A burette delivers through an upright plastic wand, 8 mm in diameter, and this clip holds the wand on the end of a stand's arm. The arm's socket is also used for electrodes, so the clip must pull out by hand and go back many times.

Measure from the socket's axis, and heights from the arm's underside. The socket is 12.5 mm at its mouth, at height 22 mm, and narrows by 0.55° a side down to height 12. The arm's top is level at 22 mm from 12 mm behind the axis to its end. That end is flat in the middle and lies 10 mm in front of the axis. Hang nothing below the arm.

The wand stands in front of that end. Users slide it in from above with no more than about 15 N, or snap it in sideways. It must stay upright and at its height when let go. Indoors, 10 to 30 °C. Build rate: 1,500 a year.

Jaws that snap over a tube have to bend and recover many times, which acetal does well. The clip is one injection moulding, with one slide for the gap between the jaws.

Two jaws, each 6 mm high, stand 20 mm apart between centres, so the wand can't lean. The mouths are 6.8 mm wide, so each side opens 0.6 mm as the 8 mm wand snaps through. In each jaw two small beads overlap the wand by up to 0.12 mm and press it against the jaw's root. That gives three narrow contacts in place of a full bore, and an estimated 12 to 14 N to slide, still to be tested. A wand with its end cut square would catch on the lower jaw's beads, though, which have no lead-in. The wand's designer is therefore asked to taper its lowest 6 mm by 0.3 mm a side, so that users can slide it in from above. That clears the beads even when the tube is a little thick or enters slightly out of line.

The plug is 8 mm deep and 0.05 mm a side smaller than the socket. Three crush ribs take up moulding scatter. They overlap the socket by only 0.05 mm, for an estimated 30 N to pull the clip out, to be tested on the first mouldings. A plug 0.05 mm a side larger than the socket would be too tight to pull out by hand: it would press plug and socket together at about 2.6 MPa, which takes some 160 N to overcome at a friction of 0.2. The jaws join on a spine 2.2 mm thick, which hangs 0.5 mm off the arm's flat end and keeps the clip from swinging round. This puts the wand 17 mm from the socket's axis.

The model, in CadQuery:

```python
"""Wand clip."""

import cadquery as cq

DRAFT = 0.75
PLUG_PLAY, BITE = 0.05, 0.05  # on the radius: the plug's room in the socket, and its ribs' overlap, light enough to pull out by hand
SLIDER_X = (-10, 64)
SLIDER_STEP = (42, 22)
HOLDER_X = 54
HOLDER_D = 12.5
CLIP_X, CLIP_W, CLIP_R, CLIP_BRIDGE, CLIP_HOLE = 17, 13, 4, 3, 6.4
CLIP_JAWS, JAW_H, JAW_X, CLIP_MOUTH = (2.5, 22.5), 6, 18, 6.8
CLIP_GRIP, JAW_BEAD = 0.12, (2, 70)  # two beads press the wand into each jaw's root: diameter, degrees from the mouth
WAND_D = 8


def peg(d, start, end, draft=0.0):
    """A pin along z, d across at its start, that narrows toward its end by the draft."""
    return cq.Workplane("XY", origin=(0, 0, start)).circle(d / 2).extrude(end - start, taper=draft)


def crush_ribs(radius, start, end):
    """Three ribs 1 across, their middles on this radius, that take up the scatter of a moulded push fit."""
    return (
        cq.Workplane("XY", origin=(0, 0, start))
        .polarArray(radius, 60, 360, 3)
        .circle(0.5)
        .extrude(end - start, taper=0.5)
    )


CLIP_TOP, CLIP_SPINE = CLIP_JAWS[1] + JAW_H, SLIDER_X[1] - HOLDER_X + 0.4
CLIP_GAP = (CLIP_SPINE + 2.2, -30, CLIP_JAWS[0] + JAW_H), (60, 30, CLIP_JAWS[1])  # between the jaws


def jaw_opening(start, end):
    """The room in a jaw, with its two beads and its flared mouth; it widens toward its end."""
    bead, angle = JAW_BEAD
    beads = [
        cq.Location((CLIP_X, 0, 0), (0, 0, 1), a) * cq.Location(((WAND_D + bead) / 2 - CLIP_GRIP, 0, 0))
        for a in (-angle, angle)
    ]
    sections = []
    for z, more in ((start, 0), (end, 0.06)):
        half = CLIP_MOUTH / 2 + more
        mouth = [(JAW_X, half), (JAW_X + 4.4, half), (JAW_X + 7.5, half + 1.5)]
        outline = [(x, -y) for x, y in mouth] + mouth[::-1]
        section = (
            cq.Sketch()
            .polygon(outline + outline[:1])
            .push([(JAW_X, 0)])
            .circle(JAW_X - CLIP_X + WAND_D / 2 - CLIP_GRIP / 2 + more)
            .push(beads)
            .circle(bead / 2 - more, mode="s")
            .reset()
            .clean()
        )
        sections.append(section.moved(cq.Location((0, 0, z))))
    return cq.Workplane("XY").placeSketch(*sections).loft(ruled=True)


seat, low, under = SLIDER_STEP[1], CLIP_JAWS[0], CLIP_TOP - CLIP_BRIDGE
over_slider = [(-CLIP_W, 0), (-CLIP_W, seat), (1.1, seat), (1.2, under), (CLIP_SPINE - 0.15, under), (CLIP_SPINE + 0.1, 0)]

clip = (
    cq.Workplane("XY", origin=(0, 0, CLIP_TOP))
    .moveTo(JAW_X, -CLIP_W / 2)
    .threePointArc((JAW_X + CLIP_W / 2, 0), (JAW_X, CLIP_W / 2))
    .lineTo(CLIP_R - CLIP_W / 2, CLIP_W / 2)
    .tangentArcPoint((-CLIP_R, -CLIP_R))
    .lineTo(-CLIP_W / 2, CLIP_R - CLIP_W / 2)
    .tangentArcPoint((CLIP_R, -CLIP_R))
    .close()
    .extrude(low - CLIP_TOP, taper=0.55)
)

gap = cq.Workplane("XY", origin=CLIP_GAP[0]).box(*(b - a for a, b in zip(*CLIP_GAP)), centered=False)
clip = clip.cut(cq.Workplane("XZ").polyline(over_slider).close().extrude(60, both=True)).cut(gap)

clip = (
    clip.union(peg(HOLDER_D - 2 * PLUG_PLAY, under, seat))
    .union(peg(HOLDER_D - 2 * PLUG_PLAY, seat, seat - 8, 0.55))
    .union(crush_ribs(HOLDER_D / 2 + BITE - 0.47, under, seat - 6))
    .cut(peg(9.4, seat - 8, under + 0.5, DRAFT))
    .cut(peg(CLIP_HOLE, under, CLIP_TOP, DRAFT))
)

clip = clip.cut(jaw_opening(CLIP_JAWS[1], CLIP_TOP)).cut(jaw_opening(low + JAW_H, low))

# a hollow behind the wand
hollow = (
    cq.Workplane("XY", origin=(CLIP_SPINE + 2, 0, CLIP_TOP))
    .placeSketch(cq.Sketch().rect(7, 4).vertices().fillet(1.5).reset())
    .extrude(-1.2, taper=3)
)
result = clip.cut(hollow)
```
